A lifting column hangs in a dolly's deck by one plate; 100 a year. Datum: column axis, millimetres.

- Deck: recess x −190.5…150.5, y ±162.5, corners R12.5, 8 deep, M8 threads at (±100,±143).
- Below: four pillars, M8, at (±92,±92), up to 1.5 kN each in an emergency stop.
- Through it: a hexagonal tube, 160 across flats, corners on x, with three bays 50 wide reaching 101 at −90°, 30° and 150°; a 60 square motor at (−140,0) that shifts ±3 in x, leads on both y sides; more leads at x −20…60, y 92…113.
- On top: two feet of the tube, 14 wide, standing just outside the bays at −90° and 30°; handle posts, M8, at (±130,±130), 235 N each when lifted; 148×72 housings at (−140,0), turned 90°, and (4,122), M4 at ±68,±30; a drive unit, M4 at (−12,136), (52,136); an M5 earth at (126,−152).

Everything above and below the deck meets in this plate, so the column goes in and comes out as one unit with four bolts.

It is 10 mm 6061, laser cut, then countersunk from both sides. An M8 countersink is 5 mm deep, which leaves 5 mm of metal under each head. Bolts to deck and pillars enter from above. Screws for posts, housings and drive enter from below, where the finished column hides them.

The outline, 340 × 324 mm with R12 corners, drops into the recess with 0.5 mm all round. The plate ends 2 mm above the deck.

The tube's opening follows its section with 1 mm of clearance, so the column rests on its pillars and feet and not on the edge of the hole. The motor's opening is 66 × 98 mm: 3 mm each way for its shift, and 19 mm on either side for leads.

The model, in CadQuery:

```python
"""Column flange. x and y are from the column axis, z from the floor: the plate's underside lies at 226."""

import math

import cadquery as cq

CLEARANCE = {2.5: 2.9, 3: 3.4, 4: 4.5, 5: 5.5, 6: 6.6, 8: 9, 10: 11}
COUNTERSINK = 2.24  # ISO 10642 head, times the thread
FLANGE_BOND = (126, -152)
SERVO_W = 60
UNITS = {
    "Main supply": ((0, -126), (280, 124, 41), [(x, y) for x in (-110, 110) for y in (-45, 45)]),
    "Camera supply": ((75, 140), (99, 82, 30), [(-28, 0), (28, 0)]),
    "Travel drive": ((-65, 135), (118, 76, 34), [(-45, 0), (45, 0)]),
    "Mains filter": ((215, 50), (70, 46, 29), [(-22, 0), (22, 0)]),
    "Contactor": ((-215, 45), (45, 58, 60), [(0, -18), (0, 18)]),
    "Control supply": ((-233, -45), (99, 82, 30), [(-28, 0), (28, 0)]),
    "Safety controller": ((-345, 55), (110, 60, 45), [(-40, 0), (40, 0)]),
    "Lift drive": ((20, 136), (90, 32, 62), [(-32, 0), (32, 0)]),
}
OUTER_A = 80
BAY_W = 50
BAY_A = 101
BAY_FACES = (-90, 30, 150)
FLANGE_X, FLANGE_W, FLANGE_T, FLANGE_Z = (-190, 150), 324, 10, 226
FLANGE_TOP = FLANGE_Z + FLANGE_T
FLANGE_BOLTS = [(x, y) for x in (-100, 100) for y in (-143, 143)]
PILLARS = [(x, y) for x in (-92, 92) for y in (-92, 92)]
HANDLE_POST = 130
HOUSING_SCREWS = [(x, y) for x in (-68, 68) for y in (-30, 30)]
LIFT_MOTOR_X = -140
HOUSINGS = [cq.Location((LIFT_MOTOR_X, 0, 0), (0, 0, 1), 90), cq.Location((4, 122, 0))]
BOTH = (-1, 1)


def on_top(body, points):
    """Places on the plate's top, with z up."""
    top = cq.Workplane("XY", origin=(0, 0, FLANGE_TOP))
    return body.copyWorkplane(top).pushPoints(points)


def under(body, points):
    """Places on the plate's underside, with z down and so y reversed."""
    underside = cq.Workplane(cq.Plane((0, 0, FLANGE_Z), (1, 0, 0), (0, 0, -1)))
    return body.copyWorkplane(underside).pushPoints([(x, -y) for x, y in points])


def nested(frames, points):
    return [(frame * cq.Location((x, y, 0))).toTuple()[0][:2] for frame in frames for x, y in points]


def countersunk(m, places):
    return places.cskHole(CLEARANCE[m], COUNTERSINK * m, 90)


def about(width, centre=0):
    return centre - width / 2, centre + width / 2


def pad(x, y, radius):
    return (
        cq.Workplane("XY", origin=(sum(x) / 2, sum(y) / 2, FLANGE_Z))
        .rect(x[1] - x[0], y[1] - y[0])
        .extrude(FLANGE_T)
        .edges("|Z")
        .fillet(radius)
    )


def fixings(*units):
    return [(UNITS[unit][0][0] + x, UNITS[unit][0][1] + y) for unit in units for x, y in UNITS[unit][2]]


def bay_outline(apothem, reach, width, radius):
    """A hexagon with the three bays."""
    base = cq.Workplane("XY", origin=(0, 0, FLANGE_Z))
    plan = base.polygon(6, 2 * apothem / math.cos(math.radians(30))).extrude(FLANGE_T)
    bay = base.center(reach / 2, 0).rect(reach, width).extrude(FLANGE_T)
    for angle in BAY_FACES:
        plan = plan.union(bay.rotate((0, 0, 0), (0, 0, 1), angle))
    return plan.edges("|Z").fillet(radius)


HANDLE_POSTS = [(a * HANDLE_POST, b * HANDLE_POST) for a in BOTH for b in BOTH]

flange = (
    pad(FLANGE_X, about(FLANGE_W), 12)
    .cut(bay_outline(OUTER_A + 1, BAY_A + 1, BAY_W + 2, 1))
    .cut(pad(about(SERVO_W + 6, LIFT_MOTOR_X), about(98), 5))
    .cut(pad(about(80, UNITS["Lift drive"][0][0]), (92, 113), 5))
)
flange = countersunk(8, on_top(flange, FLANGE_BOLTS + PILLARS))
flange = countersunk(8, under(flange, HANDLE_POSTS))
flange = countersunk(4, under(flange, nested(HOUSINGS, HOUSING_SCREWS) + fixings("Lift drive")))
flange = on_top(flange, [FLANGE_BOND]).hole(5)

result = flange
```
